A foot deck beside the engine of a riding field machine needs a support under its front half, one on each side, 240 a year. Heights are above the ground, and distances run rearward from the rear face of an upright cross plate. That plate offers a weldable face between 470 and 540 mm high. The deck's steel carrier plate has its underside at 874 mm and runs from 79 to 357 mm behind the face; its rear end is already held. A person of 1000 N standing on the carrier's front edge puts about 1.3 kN on this support. It lives in mud and spray.

The support has to climb 340 mm while reaching back about 150 mm, so a single leaning plate does the job without a post or a gusset. It is laser-cut from 6 mm S235.

The foot stands 52 mm high on the cross plate, which gives the weld its lever against bending. The head is a flat 35 mm long under the carrier, from 129 to 164 mm behind the face. Between them the bar is 33 to 35 mm wide.

The weakest place is just above the foot. There 1.32 kN × 130 mm = 172 N·m acts on 6 × 34.5²/6 = 1190 mm³, or 144 MPa against a yield of 235. The lower corner at the foot is rounded to 10 mm. The plate is over 400 mm long, too long for the tumbler, so its edges are brushed by hand before coating.

The part in CadQuery (millimetres):

```python
"""Deck stay, drawn lying flat: x runs rearward, with the cross plate's rear face at x = -259, and y is the height above the ground."""

import cadquery as cq

WING_Y = -259
DECK_TOP = 877


def make_deck_stay():
    return (
        cq.Workplane("XY")
        .polyline([(WING_Y, 478), (WING_Y + 22, 490), (-95, DECK_TOP - 3), (-130, DECK_TOP - 3), (WING_Y, 530)])
        .close()
        .extrude(6)
        .edges(cq.selectors.NearestToPointSelector((WING_Y + 22, 490, 3)))
        .fillet(10)
    )


result = make_deck_stay()
```
